A guard outside each rotor of a toy hexacopter keeps walls off the blades. Datum: rotor axis, z = 0 at the body's seam, +x outboard.

1. Blades sweep a radius of 67.5 mm between z = 21.7 and 29.
2. A flat wall, from straight ahead to 30° either side, must touch the guard first. A steady 4 N on it must not reach a blade.
3. Seat: a level step at z = 7 with an upright boss, 8.6 mm wide with round ends, centred from x = 0 to 8 and 4.3 mm high. The step's wall at x = 2.5 has windows 2.7 mm wide at y = ±5.8, up to z = 8.9.
4. A 1.7 mm screw comes from below at (14.6, 0), tip at z = 3.8, through a part whose top is at 0.2. The hole round it in the step is a slot, 4.1 mm wide and 5.2 mm long, that runs 1.1 mm further outboard.
5. It goes on under a fitted propeller, and parents can replace it.
6. Carton limit: x = 105. Mass: about 3 g.
7. 300,000 a year, for use from 0 °C.

The guard should bend and spring back, which suits moulded PP. It must be an impact copolymer, as the homopolymer turns brittle near 0 °C. A full ring would be too heavy, so the rim covers 135° on the outside, 1.6 x 4 mm in section.

Its radius is 73.5 mm about a point 5 mm outboard. The blades clear it by 10 mm in front and 7 mm at its ends. A taller bumper, 7.6 mm, meets a wall from straight ahead.

Three spokes run level at z = 10.4, well under the blades, and climb only beyond a 65 mm radius. They are 1.2 mm thick. A rib below makes them 3.9 mm deep up to the knee, where stiffness is needed most. Whether 4 N stays clear must be tested.

An open collar grips the boss with about 0.2 mm of play a side. The guard is lowered 1.1 mm outboard and pushed in, so that two toes catch under the step's wall and take downward knocks. A peg with a 1.35 mm pilot takes the one screw.

CAD program (FreeCAD, mm):

```python
"""Guard."""

import math
import FreeCAD as App
import Part
from FreeCAD import Vector

DRAFT, RIB_DRAFT, LEAST_DRAFT = 1, 0.7, 0.5
LEAD_IN = 0.3
STEP_X, STEP_Z = 2.5, 7  # the step at the pod's end, in which the guard sits
NOSE_X, NOSE_R = 8, 4.3  # the boss that the guard's collar grips
PILOT = 1.35
BOSS_D = 3.8
PILOT_DEPTH = 7
LOWER_BUSH_Z = -1.1
BUSH_PROUD = 0.1
PLATE_Z, PLATE_T = LOWER_BUSH_Z + BUSH_PROUD, 1.2
PLATE_TOP = PLATE_Z + PLATE_T
TIP_SCREW = (14.6, 0)
GUARD_X, RIM_R, RIM_T, RIM_Z, RIM_H, RIM_ANGLE = 5, 73.5, 1.6, 28, 4, 67.5
BUMPER_T, BUMPER_H, BUMPER_ANGLE, BUMPER_RAMP = 2.1, 7.6, 13.5, 2
SPOKE_Z, SPOKE_T, KNEE_R, SPOKE_ANGLE = 10.4, 1.2, 65, 52.5
MID_SPOKE, SIDE_SPOKE = (4.6, 2.7, 2.5), (6.8, 4.4, 4)  # widths at the root, the knee and the rim
SPOKE_ROOT_R, SPOKE_SHIFT, STRUT_BEVEL = 4, 2, 0.4  # the side spokes start shifted toward the collar's open end
SPOKE_RIB_T, SPOKE_RIB_DEPTHS = (1.3, 1), (3.3, 3.3, 0.6)  # a rib under each spoke, through the knee: at its root and edge; at the collar, knee and rim
FLARE = [(7, -0.6), (5, 0.2), (3, 1.5), (1.5, 3.4), (0.1, 6)]  # a spoke blends into the rim: how far below its head, and how much wider
COLLAR_T = 2.6
COLLAR_PLAY = 0.15
COLLAR_END = STEP_X + 0.8
TOE_Y = 5.8
TOE_W = 2.2
TOE_H = 1.8
TOE_TIP = 1.8


def polar(radius, angle, x=0):
    return (x + radius * math.cos(math.radians(angle)), radius * math.sin(math.radians(angle)))


def polygon(points):
    """A closed wire through the points."""
    points = [Vector(*p) for p in points]
    return Part.makePolygon(points + points[:1])


def post(d, z0, z1, draft=RIB_DRAFT):
    """A round post or pin, d across at z0, that narrows toward z1."""
    high = abs(z1 - z0)
    return Part.makeCone(d / 2, d / 2 - high * math.tan(math.radians(draft)), high, Vector(0, 0, z0), Vector(0, 0, z1 - z0))


def slot(radius, z0, z1, draft):
    """A slot around the nose, with the given end radius at z0, that narrows toward z1."""
    wires = []
    for r, z in ((radius, z0), (radius - abs(z1 - z0) * math.tan(math.radians(draft)), z1)):
        wires.append(Part.Wire([
            Part.LineSegment(Vector(0, -r, z), Vector(NOSE_X, -r, z)).toShape(),
            Part.Arc(Vector(NOSE_X, -r, z), Vector(NOSE_X + r, 0, z), Vector(NOSE_X, r, z)).toShape(),
            Part.LineSegment(Vector(NOSE_X, r, z), Vector(0, r, z)).toShape(),
            Part.Arc(Vector(0, r, z), Vector(-r, 0, z), Vector(0, -r, z)).toShape(),
        ]))
    return Part.makeLoft(wires, True, True)


SPOKE_LINE = [(SPOKE_ROOT_R, SPOKE_Z), (KNEE_R, SPOKE_Z), (RIM_R - 0.1, RIM_Z - 0.6)]


def band(line, thick):
    """A section of even thickness along a line of (radius, height)."""
    points = [Vector(*p) for p in line]
    ways = [(b - a).normalize() for a, b in zip(points, points[1:])]
    mitres = [(a + b).cross(Vector(0, 0, 1)) * (thick / 2 / (1 + a.dot(b))) for a, b in zip([ways[0], *ways], [*ways, ways[-1]])]
    return [p + m for p, m in zip(points, mitres)] + [p - m for p, m in zip(points, mitres)][::-1]


def strut_sections(line, thick, widths, shift=0):
    """The sections of a flat bar with bevelled edges along a line of (x, z), with a width at each point; its start is shifted sideways."""
    faces, sections = band(line, thick), []
    for k, ((x, z), width) in enumerate(zip(line, widths)):
        half = [(faces[k].x, width / 2 - STRUT_BEVEL, faces[k].y), (x, width / 2, z), (faces[-1 - k].x, width / 2 - STRUT_BEVEL, faces[-1 - k].y)]
        sections.append(polygon([(u, way * v + (0 if k else shift), w) for way in (1, -1) for u, v, w in half[::way]]))
    return sections


def strut(line, thick, widths, shift=0):
    return Part.makeLoft(strut_sections(line, thick, widths, shift), True, True)


def spoke_rib(shift):
    sections = []
    for k, ((x, z), depth) in enumerate(zip(SPOKE_LINE, SPOKE_RIB_DEPTHS)):
        edge, (root_t, edge_t) = band(SPOKE_LINE, 2 * depth)[k], SPOKE_RIB_T
        half = [(x, root_t / 2, z), (edge.x, edge_t / 2, edge.y)]
        sections.append(polygon([(u, way * v + (0 if k else shift), w) for way in (1, -1) for u, v, w in half[::way]]))
    return Part.makeLoft(sections, True, True)


def spoke_flare(width):
    knee, head = Vector(*SPOKE_LINE[1]), Vector(*SPOKE_LINE[2])
    points = [head + (knee - head) * (below / (head.y - knee.y)) for below, _ in FLARE]
    line = [(p.x, p.y) for p in points]
    return Part.makeLoft(strut_sections(line, SPOKE_T - 0.1, [width + wider for _, wider in FLARE]), True, False, False, 8)


def swept(section, x, start, end):
    """A section of (radius, height), turned about an upright axis at x from one angle to another."""
    face = Part.Face(polygon([(r, 0, z) for r, z in section]))
    solid = face.revolve(Vector(0, 0, 0), Vector(0, 0, 1), end - start)
    return solid.rotated(Vector(0, 0, 0), Vector(0, 0, 1), start).translated(Vector(x, 0, 0))


def rim_section(thick, high):
    """Drafted both ways from the parting line at its middle."""
    inner, lean = RIM_R - RIM_T / 2 - (thick - RIM_T) / 6, high / 2 * math.tan(math.radians(3))
    outer = inner + thick
    return [(inner, RIM_Z), (inner + lean, RIM_Z - high / 2), (outer - lean, RIM_Z - high / 2), (outer, RIM_Z), (outer - lean, RIM_Z + high / 2), (inner + lean, RIM_Z + high / 2)]


def bumper_ramp(way):
    ends = ((BUMPER_ANGLE, BUMPER_T, BUMPER_H), (BUMPER_ANGLE + BUMPER_RAMP, RIM_T - 0.3, RIM_H - 0.4))
    return Part.makeLoft([polygon([(*polar(r, way * angle, GUARD_X), z) for r, z in rim_section(thick, high)]) for angle, thick, high in ends], True, True)


collar_top = SPOKE_Z + SPOKE_T / 2
guard = swept(rim_section(RIM_T, RIM_H), GUARD_X, -RIM_ANGLE, RIM_ANGLE)
guard = guard.fuse(swept(rim_section(BUMPER_T, BUMPER_H), GUARD_X, -BUMPER_ANGLE, BUMPER_ANGLE))
guard = guard.fuse([bumper_ramp(1), bumper_ramp(-1)])
for way, widths in ((0, MID_SPOKE), (1, SIDE_SPOKE), (-1, SIDE_SPOKE)):
    for piece in (
        strut(SPOKE_LINE, SPOKE_T, widths, way * SPOKE_SHIFT),
        spoke_rib(way * SPOKE_SHIFT),
        spoke_flare(widths[-1]),
    ):
        piece = piece.rotated(Vector(0, 0, 0), Vector(0, 0, 1), way * SPOKE_ANGLE)
        guard = guard.fuse(piece.translated(Vector(GUARD_X, 0, 0)))
guard = guard.fuse(slot(NOSE_R + COLLAR_PLAY + COLLAR_T, collar_top, STEP_Z, DRAFT))
# peg for its screw
guard = guard.fuse(post(BOSS_D, SPOKE_Z, PLATE_TOP).translated(Vector(*TIP_SCREW)))
guard = guard.removeSplitter()
guard = guard.cut(slot(NOSE_R + COLLAR_PLAY, collar_top, STEP_Z, -DRAFT))

# the collar's open end
z0, z1 = collar_top + 0.1, STEP_Z - 0.1
less = (z0 - z1) * math.tan(math.radians(LEAST_DRAFT))
opening = Part.Face(polygon([(COLLAR_END - 20, -15, z0), (COLLAR_END, -15, z0), (COLLAR_END - less, -15, z1), (COLLAR_END - 20, -15, z1)]))
guard = guard.cut(opening.extrude(Vector(0, 30, 0)))

top = STEP_Z + TOE_H
toe = [(TOE_TIP, STEP_Z), (COLLAR_END + 0.5, STEP_Z), (COLLAR_END + 0.5, top), (TOE_TIP + 0.2, top), (TOE_TIP, top - 0.2)]
for y in (TOE_Y, -TOE_Y):
    face = Part.Face(polygon([(x, y - TOE_W / 2, z) for x, z in toe]))
    guard = guard.fuse(face.extrude(Vector(0, TOE_W, 0)))

screw = Vector(*TIP_SCREW, PLATE_TOP)
guard = guard.cut(Part.makeCylinder(PILOT / 2, PILOT_DEPTH, screw))
guard = guard.cut(post(PILOT + 2 * LEAD_IN, 0, LEAD_IN, 45).translated(screw))

result = guard.removeSplitter()
Part.show(result)
```
